A sensor lead, 1.7 mm thick, comes up one flank of a glove's thumb and has to cross its back without kinking or rubbing. Please design the small piece that holds it there. The thumb is 22 mm wide, and its back is nearly half round, with a radius of about 10. Datum: the crown of the back at a cloth seam. The lead leaves through a collar 3.8 mm in diameter and 4 long, whose inner end is centred 3 mm toward the tip, 0.9 mm toward the exit side and 2.5 mm up. The collar points across the thumb, turned 12.5° toward the wrist and rising at 21°. Another guide starts 7.5 mm from the datum toward the wrist. The only load is the tug of the lead as the thumb bends. One per glove, 20 gloves a year.

A slanting hole through a piece with a hollow underside is easy to print and awkward to make any other way, so this is sintered PA12.

The piece is an oval button, 14 mm along the thumb, 10 across and 4.3 high. That ends 7 mm from the datum, just short of the other guide. The underside is cut to the thumb's own curve, so the half on the wrist's side of the seam can be bonded to the cloth. The top edge is rounded by 2 mm, so that it doesn't catch.

A 2.2 mm bore runs from the collar's inner end down through the button and leaves by the far flank. Along the collar's own axis, at 21°, it would come too close to the cloth: its floor would thin to nothing, and over the last 0.9 mm the bore would cut through the underside by up to 0.1 mm. That edge would print ragged and chafe the lead. So the bore is laid flatter, and falls at 11°. That leaves a floor of 0.8 mm, and bends the lead by 10° at the collar, too little to kink it. With a top at 3.5 mm, the flatter bore would break out beside the seat; at 4.3 mm, 0.8 mm is left over it. The bore gives the lead 0.5 mm of play. On the exit side it opens to 4.0 mm as a seat for the collar. At 2.5 mm up, that seat breaks out through the top. I accept this, because the floor and the inner end still locate the collar for bonding, and closing it over would make the button taller.

The part in CadQuery (millimetres):

```python
"""Thumb fitting. An oval block on the thumb's band, through which the lead turns off to the sensors."""

import cadquery as cq

PRINT_PLAY = 0.4  # on a diameter, in sintered nylon
THUMB_CORNERS = (0.72, 0.75, 0.92, 0.97)
FLAT = 8
STOUT_WIDTH, STOUT_BACK = 22, 13
EYE_D = 2.2
OVAL_L, OVAL_W, OVAL_H, OVAL_EYE, OVAL_WAY = 14, 10, 4.3, (3, 0.9, 2.5), (-0.2, 0.9, 0.35)
OVAL_BORE_WAY = (-0.2, 0.9, 0.18)  # flatter than the collar, to leave a floor under the bore
COLLAR_D = 3.8

# The back of the digit, with Z pointing out: a narrow flat between two elliptic corners
low_y = THUMB_CORNERS[2] * STOUT_WIDTH / 2
low_z = THUMB_CORNERS[3] * (FLAT + STOUT_BACK) / 2
thumb = (
    cq.Workplane("YZ")
    .moveTo(STOUT_WIDTH / 2, -low_z)
    .ellipseArc(low_y, low_z, 0, 90)
    .lineTo(low_y - STOUT_WIDTH / 2, 0)
    .ellipseArc(low_y, low_z, 90, 180)
    .close()
    .extrude(OVAL_L, both=True)
)

bore = (
    cq.Workplane(cq.Plane(origin=OVAL_EYE, normal=OVAL_BORE_WAY))
    .workplane(offset=-OVAL_W)
    .circle(EYE_D / 2)
    .extrude(OVAL_W + 1)  # runs on into the collar's seat
)
collar_seat = (
    cq.Workplane(cq.Plane(origin=OVAL_EYE, normal=OVAL_WAY))
    .circle((COLLAR_D + PRINT_PLAY / 2) / 2)
    .extrude(OVAL_W)
)

fitting = (
    cq.Workplane("XY")
    .workplane(offset=-2)
    .ellipse(OVAL_L / 2, OVAL_W / 2)
    .extrude(OVAL_H + 2)
    .faces(">Z")
    .edges()
    .fillet(2)
    .cut(thumb)
    .cut(bore)
    .cut(collar_seat)
)

result = fitting
```
